Design the adjuster that lifts a sliding motor plate to tension its drive chains and then keeps it up.

- It turns on a fixed M8 stud, the datum, standing out from a flat wall.
- The plate slides on the same wall and is 6 mm thick. Its straight lower edge is 15 mm above the stud's centre at the lowest setting, and must rise by 8 mm.
- Any height between must hold, with up to 1.7 kN pressing down from the chains.
- A lock nut on a 23 mm washer closes the stud.
- The fitter reaches it through a cover, with one hand and a spanner, in chain oil.

Two per machine, 40 a year, and no money for special tooling.

A cam gives any height in the range with one part and no thread to foul. It is a disc of 18 mm radius whose bore lies 5 mm off centre. In the low position the disc's centre is 3 mm below the stud, so its top is at 15 mm; at full lift it is 5 above, at 23. That is the 8 mm.

A tab 10 mm wide reaches 45 mm from the stud, so the fitter turns it with his fingers while the other hand tightens the nut.

At 6 mm it is as thick as the plate it lifts and meets the full edge. The stud presses on the bore with 1,700 / (8 x 6) = 35 MPa, easy for 6061. Laser cutting makes the whole shape.

CAD program (OpenSCAD, mm):

```openscad
// Eccentric.

$fn = 96;

SLIDE_T = 6;
CAM_R = 18;
CAM_CENTRE = [4, -3];
CAM_TAB = [45, 10];
CAM_TAB_ANGLE = 210;
STUD_D = 8;

// Slot along +x from the origin, with its overall length and width.
module slot(length, w) {
    hull()
        for (x = [w / 2, length - w / 2])
            translate([x, 0]) circle(d = w);
}

linear_extrude(SLIDE_T)
    difference() {
        union() {
            translate(CAM_CENTRE) circle(CAM_R);
            rotate(CAM_TAB_ANGLE) slot(CAM_TAB[0], CAM_TAB[1]);
        }
        circle(d = STUD_D + 0.3);
    }
```
